Inside a robot's control box, which opens downward, a flat ledge has to bear the lid's gasket and the pillars for its screws. Taking the box's centre as datum, its inside walls are 227.7 mm to either side and 165.2 to front and rear. The lid's rim stands 3.5 to 5.8 mm in from the walls and squeezes a foam gasket from 6 to 4 mm. Eight threaded pillars, which press into 7.1 mm holes, hang from the ledge and stop the lid. Everything in the box goes in past the ledge afterwards: the units and their brackets reach 216.5 sideways, but only 204.5 at 26 to 63 mm to front or rear of the middle, and 140.5 to front and rear. The box is used outdoors in rain, and 20 are built a year.

The ledge is flat, so I laser cut it from 2.28 mm 5052 sheet and stitch-weld it to the walls. It is coated together with the box. Sealant then fills the whole seam along the walls, because water could otherwise get past the gasket between the stitches.

A strip 10 mm wide follows the walls. The lid's rim then lands near the middle of the gasket, and keeps some foam on both sides if the lid sits a little off.

Pillars don't fit in 10 mm, so eight lugs of 8 mm radius widen the strip, two on each side. On the long sides they are 115 from the middle, on the short sides 50. They reach in to 206 sideways and 143.5 to front and rear, just outside the units that have to pass.

The pillar holes are reamed to 7.1 after cutting, because a press fit needs a rounder hole than the laser leaves.

The model, in build123d:

```python
"""Seal frame."""

from build123d import *

SHEET = 2.28
PILLAR_HOLE = 7.1
ROOF_L = 1700
PROFILE = 45
RAIL_Y, BEAM_Y = (ROOF_L - PROFILE) / 2, 537.5
BOX_W = 460
BOX_L = RAIL_Y - BEAM_Y + PROFILE
LID_SCREW_IN = 16
LID_SCREW_X = 115
LID_SCREW_Y = 50
LID_LUG_R = 8
SEAL_W = 10


def around(centre, dx, dy):
    return [(centre[0] + x, centre[1] + y) for x in sorted({-dx, dx}) for y in sorted({-dy, dy})]


LID_HOLES = around((0, 0), LID_SCREW_X, BOX_L / 2 - LID_SCREW_IN) + around((0, 0), BOX_W / 2 - LID_SCREW_IN, LID_SCREW_Y)


def seal_outline(width):
    """A strip along the inside of the box's walls."""
    with BuildSketch() as sketch:
        RectangleRounded(BOX_W - 2 * SHEET, BOX_L - 2 * SHEET, 2)
        RectangleRounded(BOX_W - 2 * (SHEET + width), BOX_L - 2 * (SHEET + width), 3, mode=Mode.SUBTRACT)
    return sketch.sketch


with BuildPart() as frame:
    with BuildSketch():
        add(seal_outline(SEAL_W))
        with Locations(*LID_HOLES):
            Circle(LID_LUG_R)
            Circle(PILLAR_HOLE / 2, mode=Mode.SUBTRACT)
    extrude(amount=SHEET)

result = frame.part
```
